Two equal links, one each side of a robot's forearm, keep its gripper level. Each joins a pin on the elbow plates to a pin on the wrist.

- Pin centres 340 mm apart, axes parallel.
- Each end turns on two sealed ball bearings, 10 × 22 × 6 mm, side by side; their inner rings are clamped by the pin.
- Each end works in a fork slot 15 mm wide, whose floor is 23 mm from the pin's centre.
- Load along the line of the pins: 200 N, push or pull.
- Long shifts in dry halls.
- 200 links a year.

The link is light work, so I mill it from 6061-T6 plate and anodise it.

Each eye has a radius of 21 mm, 2 mm short of the slot's floor, and a boss 30 mm across that is 14 mm wide in the 15 mm slot. Both bearings press into one 22 mm bore, 12 mm deep, against a 2 mm lip. They go in from one side, so the two seats cannot be out of line.

Between the eyes the bar is 10 mm thick and 13 mm wide at the middle, where it bows 28.5 mm off the line of the pins. The bow turns the load into bending: 200 N × 28.5 mm / 282 mm³ = 20 MPa, far below what 6061-T6 bears. The bar's edges have a 1 mm chamfer.

The model, in CadQuery:

```python
"""Upper link."""

import cadquery as cq

FOREARM = 340
N7 = -0.02
LEAD = -0.5
EDGE = -1
ROD_BEARING = (10, 22, 6, 13.8)
EYE_W = 14
EYE_D = 30
EYE_LIP = 19
LINK_BOW = (21, 35, 22)
ROD_T = 10


length = FOREARM
bow = LINK_BOW
thickness = ROD_T

r, outer, inner = bow
half, far = length / 2, lambda p: (length - p.x, p.y)
big, small = (half**2 + outer**2 - r**2) / (2 * (outer - r)), (half**2 + inner**2 - r**2) / (2 * (inner + r))
back, belly, end = (cq.Vector(*v).normalized() * r for v in ((-half, big - outer), (half, inner - small), (-1, 0)))
eyes = [(0, 0), (length, 0)]

rod = (
    cq.Workplane("XY")
    .moveTo(back.x, back.y)
    .threePointArc((half, outer), far(back))
    .threePointArc(far(end), far(belly))
    .threePointArc((half, inner), (belly.x, belly.y))
    .threePointArc((end.x, end.y), (back.x, back.y))
    .close()
    .extrude(thickness / 2, both=True)
    .edges("%CIRCLE")
    .chamfer(-EDGE)
)
rod = rod.union(cq.Workplane("XY").pushPoints(eyes).circle(EYE_D / 2).extrude(EYE_W / 2, both=True))

underside = cq.Workplane(cq.Plane(origin=(0, 0, -EYE_W / 2), xDir=(1, 0, 0), normal=(0, 0, -1)))
rod = (
    rod.copyWorkplane(underside)
    .pushPoints(eyes)
    .cboreHole(EYE_LIP, ROD_BEARING[1] + N7, 2 * ROD_BEARING[2])
    .faces("<Z")
    .edges(cq.selectors.RadiusNthSelector(0))
    .chamfer(-LEAD)
)

result = rod
```
